Housing for the gear train that drives a robot vacuum's brush roller. Datum: roller axis at x = 0, motor face at z = 0, gears toward +z.
- Shafts at x = 0, 18.6, 34.2 and 49.2 mm. The first three gears are 14.7, 24.8 and 24.2 mm over their tips.
- The middle two run on pressed 2 x 14 mm steel pins, with a straight knurl 0.1 mm over size at the pressed end. Their undersides are at z = 7.5 and 2.5.
- The 8 mm roller shaft turns in a bronze bush, 11 mm outside and 4 long, which ends just under z = 2.5. A felt ring round the shaft, 14 mm outside, 7.7 inside and 1 thick, is glued to the case's end on the roller's side.
- Motor at x = 49.2: 10 mm boss, 2 high; two M2.5 x 4 screws at y = ±8, threads 3 deep.
- The brush deck offers screw bosses at (39.4, -18.4) and (-23.8, 11.1), faces at z = 0, and a 14.8 mm hole through its end wall, round the roller axis.
- A cover closes the train at z = 12.4.
- Torque at the roller: 0.045 N m rated, 0.13 peak.
- Grease inside, hair and dust outside; 100,000 a year.

The case has to hold four shafts at their distances, carry the motor and keep hair out. I mould it in PA6, which stands grease and a warm motor.

It is a tub with a 2 mm floor and 2 mm walls that follow the gears and clear their tips by at least 0.8 mm. Posts raise the pins' gears to their two levels; the idler's stands 5.4 mm above the floor. The pin holes are 1.97 mm, for a press fit.

The bush sits in a 14.6 mm boss that reaches 2.8 mm below the motor face and centres the case in the deck's hole. A 1.2 mm shoulder stops the bush, and the felt ring on the boss's end keeps hair out of the 0.3 mm gap round the shaft. At peak the roller gear loads its teeth with 0.13 / 0.0066 = 20 N.

The floor is sunk to 1.5 mm under the motor's screws, which leaves them 2.5 mm of thread without touching bottom. Two flat lugs reach the deck's bosses. Two more bosses take the cover's screws.

The model, in CadQuery:

```python
"""Deck gearcase."""

from math import acos, atan2, cos, copysign, degrees, dist, radians, sin, tan
import cadquery as cq

DRAFT = 0.6
WALL = 2
CLEAR = 3.2
FINE_PILOT = 1.75
FINE_BOSS = 5
PINION, FIRST_WHEEL = (13, 0.5, 0.3), (47, 0.5, -0.3)
FIRST_PINION = (12, 0.6, 0.3)
IDLER, ROLLER_GEAR = (40, 0.6, -0.3), (22, 0.6, 0.3)
GEAR_FACE, CLUSTER_H, GEAR_PIN = 4, 9, 2
CASE_DEPTH, LAYER = 12.4, 2.5  # from the motor's face to the cover, and to the first gear
MOTOR_BOSS = 10
MOTOR_SCREWS = 8
Z_MOTOR_SCREW = 1.5
ROLLER = (30, 20)
DECK_SLOPE = 25
DECK_SCREWS = [(-13.5, 20), (56.3, 20)]  # (y, z) in the whole robot, as is ROLLER; on_deck turns them into this part's x and y


def polar(r, angle, centre=(0, 0)):
    return centre[0] + r * cos(radians(angle)), centre[1] + r * sin(radians(angle))


def hull(a, ra, b, rb):
    """Two circles and the tangents between them; with equal radii, a slot."""
    way = degrees(atan2(b[1] - a[1], b[0] - a[0]))
    lean = degrees(acos((ra - rb) / dist(a, b)))
    return (
        cq.Workplane("XY")
        .moveTo(*polar(ra, way + lean, a))
        .threePointArc(polar(ra, way + 180, a), polar(ra, way - lean, a))
        .lineTo(*polar(rb, way - lean, b))
        .threePointArc(polar(rb, way, b), polar(rb, way + lean, b))
        .close()
    )


def lobes(circles, z):
    """The outline round a row of three circles (x, r) on the x axis."""
    first, middle, last = circles
    lean1, lean2 = [degrees(acos((a[1] - b[1]) / (b[0] - a[0]))) for a, b in zip(circles, circles[1:])]
    mid = (lean1 + lean2) / 2
    at = lambda circle, angle: polar(circle[1], angle, (circle[0], 0))
    return (
        cq.Workplane("XY", origin=(0, 0, z))
        .moveTo(*at(first, -lean1))
        .threePointArc(at(first, 180), at(first, lean1))
        .lineTo(*at(middle, lean1))
        .threePointArc(at(middle, mid), at(middle, lean2))
        .lineTo(*at(last, lean2))
        .threePointArc(at(last, 0), at(last, -lean2))
        .lineTo(*at(middle, -lean2))
        .threePointArc(at(middle, -mid), at(middle, -lean1))
        .close()
        .val()
    )


def drafted(circles, z0, z1):
    """The solid of a row of lobes, true to size at z0 and narrowing toward z1 by the draft."""
    inset = abs(z1 - z0) * tan(radians(DRAFT))
    ends = [lobes(circles, z0), lobes([(x, r - inset) for x, r in circles], z1)]
    return cq.Workplane(obj=cq.Solid.makeLoft(ends, True))


def post(at, d, z0, z1):
    """A round boss, d across at z0 and narrowing toward z1; up to 3 high it is straight."""
    taper = DRAFT if abs(z1 - z0) > 3 else 0
    return cq.Workplane("XY", origin=(*at, z0)).circle(d / 2).extrude(z1 - z0, taper=taper)


def bores(at, d, z0, z1, lead=0.3, taper=0):
    """The room of holes that open at z0 with a lead-in chamfer and end at z1; d holds half-way down."""
    way, lean = copysign(1, z1 - z0), abs(z1 - z0) / 2 * tan(radians(taper))
    mouth = [(d / 2 + lean + lead, z0), (d / 2 + lean, z0 + way * lead)] if lead else [(d / 2 + lean, z0)]
    hole = (
        cq.Workplane("XZ")
        .polyline([(0, z0), *mouth, (d / 2 - lean, z1), (0, z1)])
        .close()
        .revolve(360, (0, 0), (0, 1))
        .val()
    )
    return cq.Workplane("XY").pushPoints(at).eachpoint(lambda loc: hole.moved(loc))


def turn(point, angle, about=(0, 0)):
    return polar(dist(point, about), degrees(atan2(point[1] - about[1], point[0] - about[0])) + angle, about)


centres = lambda a, b: (a[0] + b[0]) * a[1] / 2
JOURNAL = 8
JOURNAL_BUSH = (11, 4)
JOURNAL_BOSS = 14.6


def stations(*meshes):
    """Where the shafts of a straight gear train lie, from the output to the motor."""
    places = [0]
    for pair in meshes:
        places.append(places[-1] + centres(*pair))
    return places


DECK_TRAIN = stations((ROLLER_GEAR, IDLER), (IDLER, FIRST_PINION), (FIRST_WHEEL, PINION))
DECK_LOBES = [(0, 10.5), (DECK_TRAIN[1], 15.3), (DECK_TRAIN[3], 15.2)]
DECK_COVER_SCREWS = [(-10.8, 0), (DECK_TRAIN[3] + 12.2, 0)]

on_deck = lambda y, z: turn((ROLLER[0] - y, z - ROLLER[1]), -DECK_SLOPE)
DECK_EARS = [on_deck(*p) for p in DECK_SCREWS]
Z_JOURNAL_BUSH = LAYER - 0.1 - JOURNAL_BUSH[1]
BOSS_END = -2.8

# A tub for a gear train: the motor seats on z = 0 and the cover on the rim
case = (
    drafted(DECK_LOBES, 0, CASE_DEPTH)
    .union(hull(DECK_EARS[0], 3.6, (DECK_EARS[0][0], -10), 5).extrude(WALL))
    .union(hull(DECK_EARS[1], 3.6, (-4, 2), 7).extrude(WALL))
    .cut(drafted([(x, r - WALL) for x, r in DECK_LOBES], CASE_DEPTH, WALL))
)

# Cover screws
case = (
    case.union(post(DECK_COVER_SCREWS[0], FINE_BOSS, 0, CASE_DEPTH))
    .union(post(DECK_COVER_SCREWS[1], FINE_BOSS, WALL, CASE_DEPTH))
    .cut(bores(DECK_COVER_SCREWS, FINE_PILOT, CASE_DEPTH, 3, taper=0.7))
)

# Gear pins; rest: how high each pin's gear stands
for x, rest in zip(DECK_TRAIN[1:3], (LAYER + CLUSTER_H - GEAR_FACE, LAYER)):
    case = case.union(post((x, 0), 5, WALL, rest - 0.1))
    case = case.cut(bores([(x, 0)], GEAR_PIN - 0.03, rest - 0.1, 0, 0.2))

# Motor seat
motor = DECK_TRAIN[3]
case = (
    case.cut(bores([(motor, 0)], MOTOR_BOSS + 0.1, 0, WALL))
    .cut(
        cq.Workplane("XY", origin=(motor, 0, Z_MOTOR_SCREW))
        .slot2D(2 * MOTOR_SCREWS + 5.6, 5.6, 90)
        .extrude(WALL - Z_MOTOR_SCREW)
    )
    .cut(bores([(motor, MOTOR_SCREWS), (motor, -MOTOR_SCREWS)], 2.8, WALL, 0, 0))
)

# Roller journal and deck screws
case = (
    case.union(post((0, 0), JOURNAL_BOSS, 0, BOSS_END))
    .union(post((0, 0), JOURNAL_BOSS, WALL, LAYER - 0.1))
    .cut(bores([(0, 0)], JOURNAL_BUSH[0] - 0.06, LAYER - 0.1, Z_JOURNAL_BUSH))
    .cut(bores([(0, 0)], JOURNAL + 0.6, Z_JOURNAL_BUSH, BOSS_END, 0))
    .cut(bores(DECK_EARS, CLEAR, WALL, 0))
)

result = case
```
